Over the load cell of a diluter's balance lies a pan that carries the bag holder's peg, with 25 N on it, or 100 N when someone leans on it, directly above the cell's middle. Taking that middle as the datum, in mm, the cell is 130 long and 25 wide, and its live end holds the pan by two M6 screws at x = -53, y = ±7.5, over a 2 mm spacer that ends at x = -41; beyond that the pan must stay clear of the cell. The peg has a foot 30 across and sits on an M5 stud at the datum, stop screws with M3 nuts stand at x = -47, y = ±35.5, diluent drips from above, and 300 pans are made a year.

The pan is held at one end and loaded 41 mm away from the spacer's edge. A flat strip, 41 x 1.5 mm, would sag 25 x 41³/(3 x 193,000 x 11.5) = 0.26 mm at the peg and bounce while diluent runs in. Two lips, 10 mm high, raise its stiffness about fifty times, so the sag falls to about 0.005 mm. At 100 N they see 4,100 N mm, or about 52 MPa.

Between the lips there are 38 mm, enough for the peg's foot, and the outside width stays well clear of the stop screws.

Both ends are bent down by 60°, beyond the ends of the cell, so drips fall off past it and not on it.

The sheet is 304, 1.5 mm thick, brushed, laser cut and bent. The M5 stud is pressed into a 5 mm hole from below, and its flush head leaves the gap over the cell free.

The model, in CadQuery:

```python
"""Pan."""

import math
import cadquery as cq

SIDES = (-1, 1)
ON_FLOOR = (True, True, False)
CLEAR = {3: 3.4, 4: 4.5, 5: 5.5, 6: 6.6}
THIN = 1.5
CELL_HOLES = (106, 15)
PAN_L, PAN_W, PAN_LIP, PAN_LIP_TOP, PAN_LIP_FOOT, PAN_END, PAN_END_ANGLE = 142, 41, 10, 120, 135, 7, 60

CELL_SCREWS = {s: [(s * CELL_HOLES[0] / 2, t * CELL_HOLES[1] / 2) for t in SIDES] for s in SIDES}

# Trough with bent-up lips
trough = (
    cq.Workplane("XY")
    .box(PAN_LIP_FOOT, PAN_W - 2 * THIN, PAN_LIP, centered=ON_FLOOR)
    .edges("|X and <Z")
    .fillet(THIN)
    .translate((0, 0, THIN))
)
pan = (
    cq.Workplane("XY")
    .box(PAN_LIP_FOOT, PAN_W, PAN_LIP, centered=ON_FLOOR)
    .edges("|X and <Z")
    .fillet(2 * THIN)
    .cut(trough)
)

# Sloping ends of the lips
slope = (
    cq.Workplane("XZ")
    .workplane(offset=-PAN_W)
    .polyline([(PAN_LIP_FOOT / 2, 2.5 * THIN), (PAN_LIP_FOOT / 2, PAN_LIP), (PAN_LIP_TOP / 2, PAN_LIP)])
    .close()
    .extrude(2 * PAN_W)
)
pan = pan.cut(slope).cut(slope.mirror("YZ"))

# Floor, reaching past the lips
pan = pan.union(cq.Workplane("XY").box(PAN_LIP_FOOT + 2 * THIN, PAN_W - 5 * THIN, THIN, centered=ON_FLOOR))

# Ends bent down
m, x = THIN / 2, PAN_L / 2
angle = math.radians(PAN_END_ANGLE)
tip = (x + PAN_END * math.cos(angle), m - PAN_END * math.sin(angle))
dx, dz = m * math.sin(angle), m * math.cos(angle)
miter = m * math.tan(angle / 2)
end_w = PAN_W - 1
end = (
    cq.Workplane("XZ")
    .workplane(offset=-end_w / 2)
    .polyline(
        [
            (PAN_LIP_FOOT / 2 + THIN, 0),
            (x - miter, 0),
            (tip[0] - dx, tip[1] - dz),
            (tip[0] + dx, tip[1] + dz),
            (x + miter, THIN),
            (PAN_LIP_FOOT / 2 + THIN, THIN),
        ]
    )
    .close()
    .extrude(end_w)
    .edges(cq.selectors.NearestToPointSelector((x + miter, 0, THIN)))
    .fillet(2 * THIN)
    .edges(cq.selectors.NearestToPointSelector((x - miter, 0, 0)))
    .fillet(THIN)
)
pan = pan.union(end).union(end.mirror("YZ"))

# Screw holes and centre hole
pan = pan.cut(cq.Workplane("XY").pushPoints(CELL_SCREWS[-1]).circle(CLEAR[6] / 2).extrude(THIN))
pan = pan.cut(cq.Workplane("XY").circle(5 / 2).extrude(THIN))

result = pan
```
